- Job: the straight length of a robot's forearm, between a cast elbow and a wrist ring. Power and data leads run inside it.
- Datum: the elbow's shoulder is z 0; angles are counted round the axis.
- Elbow: 78 mm outside, with a spigot of 70.94 x 24 mm.
- Wrist ring: the same sizes, facing the other way, its shoulder at z 242.5.
- Both joints are bonded and each is secured by one 5 mm cross pin at 90°, 12 mm from its shoulder.
- Hose guide: a saddle for a 78 mm round, at z 92, held by two M4 countersunk screws at +20° and -20°, which reach about 4 mm past the saddle.
- Load: 180 N m bending at the elbow and 25 N m twist, when the brakes slip.
- Every gram counts at the shoulder.
- Spatter and dust outside; 300 a year.

Strength hardly matters here. At the elbow's lap the section is 78 mm outside and 71 mm inside, with a modulus of 14,600 mm³, so 180 N m gives about 12 MPa. The wall is set by its fastenings: 4 mm in the middle gives the two M4 screws a thread of one diameter, and a thinner wall would need inserts.

6061-T6 tube is light and bonds well to the aluminium ends. It is turned, because the laps need a true bore. Each end is bored to 71 mm for a depth of 25 mm, 1 mm more than the spigot, so the shoulder and not the spigot's end sets the length. The 0.06 mm difference in diameter is the room for adhesive. Each lap bonds about 5,350 mm², and 25 N m of twist loads it with only 0.13 MPa. The 180 N m of bending asks more, about 1.9 MPa at the elbow's lap, still far under the 15 MPa or more that a structural epoxy holds on well-prepared aluminium.

The 5 mm pin holes, 12 mm from each end, lie in the middle of the laps and hold the joint if the bond fails. Between the laps the bore is 70 mm, with ample room for the leads.

CAD program (build123d, mm):

```python
"""Forearm tube. The elbow's shoulder, the brief's z 0, lies at z = 90 here, and the wrist ring's at z = 332.5."""

from types import SimpleNamespace
from build123d import *

FOREARM = 395
PHASE_PLUG = (6, 3)
SIGNAL_PLUG = (3, 3)
TERMINAL = (3.8, 0)
SMALL = SimpleNamespace(
    d=80, rim=50, top=61, ring_bore=63,
    neck=78, neck_face=59, socket=68, pocket=62, pocket_from=31, channel=12,
    radial=(3, 10), radial_count=8,
    chamber=75, out=-43, seat=-24,
    gear_flange=74, gear_flange_t=7, gear_pcd=64, gear_body=54, gear_depth=26, gear_screw=(3, 12), gear_count=8,
    gear_out=45, out_pcd=34, out_sink=4, gear_shaft=18, gear_bore=14, gear_in=27, in_pcd=20.5, in_face=8.5,
    stator=60, stack=10, stack_at=8.5, winding=4.5, stator_rim=1.8, air_gap_d=43, rotor_bore=33,
    plate_at=24, plate_top=31, plate_pcd=67, plate_screw=(3, 12), bearing=(30, 37, 4), rotor_screw=(3, 30),
    pin_r=24.5, post_r=34.5, tube=(12, 1.5), wires=(2.2, 2),
    lead_rise=7, lead_bend=8, lead_crown=(6.5, 3.8), tie_r=15.5,
    sockets={
        "motor": (-17.5, 0, 180, PHASE_PLUG), "tube power": (-3.4, -29, 90, TERMINAL), "neck power": (18.5, -3, 0, TERMINAL), "tube data": (4.3, -30, 90, SIGNAL_PLUG),
        "neck data": (17, 4.7, 0, SIGNAL_PLUG), "brake": (26, 17, 270, SIGNAL_PLUG), "encoder": (-25.5, -14, 90, SIGNAL_PLUG)})
RUN_GAP = 0.5
KEY_D = 5
KEY_L = 10
FORE_TUBE, FORE_BORE, FORE_SEAT, FORE_LAP, FORE_START = 78, 70, 71, 24, 90
LAP_PIN_ANGLE = 90
GUIDE_AT = 182
GUIDE_ANGLE = 20


def outline(points, plane=Plane.XY):
    """A closed polygon; a third number rounds that corner, or chamfers it if negative."""
    with BuildSketch() as sketch:
        with BuildLine():
            Polyline([p[:2] for p in points], close=True)
        make_face()
        for p in points:
            if len(p) == 3:
                corner = sketch.vertices().sort_by_distance((*p[:2], 0))[0]
                fillet(corner, p[2]) if p[2] > 0 else chamfer(corner, -p[2])
    face = sketch.sketch.face()
    return plane * (face if face.normal_at().Z > 0 else -face)


def section(*points):
    """The half section of a round piece, as (diameter, z), with the third number of outline."""
    return outline([(p[0] / 2, *p[1:]) for p in points], Plane.XZ)


def radially(r, angles, z):
    """Places on a cylinder, each with its z pointing outward."""
    return [Rot(0, 0, a) * Pos(r, 0, z) * Rot(0, 90, 0) for a in angles]


FORE_END = FOREARM - SMALL.neck_face - RUN_GAP - 3
LAP_PINS = [radially(FORE_TUBE / 2 - KEY_L, [LAP_PIN_ANGLE], z)[0] for z in (FORE_START + FORE_LAP / 2, FORE_END - FORE_LAP / 2)]
GUIDE_SCREWS = radially(FORE_TUBE / 2 + 4, (-GUIDE_ANGLE, GUIDE_ANGLE), GUIDE_AT)

low, high, lap = FORE_START, FORE_END, FORE_LAP + 1
with BuildPart() as part:
    revolve(section((FORE_SEAT, low, -0.5), (FORE_TUBE, low), (FORE_TUBE, high), (FORE_SEAT, high, -0.5), (FORE_SEAT, high - lap), (FORE_BORE, high - lap),
                    (FORE_BORE, low + lap), (FORE_SEAT, low + lap)), Axis.Z)
    with Locations(GUIDE_SCREWS):
        Hole(2, 12)
    with Locations(LAP_PINS):
        Hole(KEY_D / 2, KEY_L + 1)

result = part.part
```
